- **Job:** the long solid edge of a veneered board in a kitchen island. It keeps water out of the board's core and gives hands a soft edge.
- **Board:** 22 mm thick overall. Its upper 8 mm measures 999 × 568 mm with 31 mm corner radii; the 14 mm below measures 977 × 546 mm with square corners.
- **Finished outline:** 1027 × 596 mm with rounded corners. Similar strips edge the short sides.
- **Posts:** 88 mm across, clamped on the board's upper or lower face with their axes 56 mm in from the long edge. They need a flat seat.
- **Drawer:** on one board, two 15 mm wide runners slide out over this edge and press on it with about 90 N together.
- **Environment:** kitchen splashes, 35 to 70 % humidity.
- **Quantity:** 1200 a year.

The edge must shed water, carry a sliding drawer and leave the posts a flat seat. Solid mahogany does this where bare MDF would swell and wear. The strip is routed and then mitred at 45°, so end grain shows only slantwise, at the rounded corners.

It is 25 mm wide and 22 mm high. A rebate 8 mm deep, starting 14 mm from the outer edge, takes the board's upper layer, and the wood below reaches in to the board's core. The glue line is therefore stepped.

The posts come within 12 mm of the edge. The rounding is 10 mm in radius above and below, so both faces are flat before a post begins. A 1.5 mm step rises at the same line, and its 4 mm strip of solid wood lies flush with the veneer. The drawer's runners turn on that wood and not on the veneer's edge.

In plan the corner radius is 45 mm. That still leaves about 17 mm of wood along the mitre.

The model, in FreeCAD:

```python
"""Nosing."""

import FreeCAD as App
import Part
from FreeCAD import Vector

SLAB = 22
DECK_L = 1027
CORNER_R = 45
NOSE_R, STEP, SEAM = 10, 1.5, 14
NOSING_W, LAP = 25, 8


def mitre(strip, length):
    """Mitres both ends of the strip; its outer edge lies on y = 0."""
    corners = [
        Vector(-length / 2, 0, 0),
        Vector(length / 2, 0, 0),
        Vector(0, length / 2, 0),
    ]
    triangle = Part.Face(Part.makePolygon(corners + corners[:1]))
    return strip.common(triangle.extrude(Vector(0, 0, SLAB)))


def is_upright(edge):
    return abs(edge.tangentAt(edge.FirstParameter).z) > 0.5


def rim(length, radius, inset, z, height):
    """A round-cornered square with one edge on y = 0, drawn in by inset."""
    side = length - 2 * inset
    square = Part.makeBox(side, side, height, Vector(-side / 2, inset, z))
    return square.makeFillet(radius - inset, [e for e in square.Edges if is_upright(e)])


length = DECK_L

nosing = rim(length, CORNER_R, 0, 0, SLAB - STEP)
nosing = nosing.makeFillet(NOSE_R, [e for e in nosing.Edges if not is_upright(e)])
nosing = nosing.fuse(rim(length, CORNER_R, NOSE_R, SLAB - STEP, STEP))
nosing = nosing.cut(rim(length, CORNER_R, SEAM, SLAB - LAP, LAP))
nosing = nosing.common(
    Part.makeBox(length, NOSING_W, SLAB, Vector(-length / 2, 0, 0))
)

result = mitre(nosing, length).removeSplitter()
Part.show(result)
```
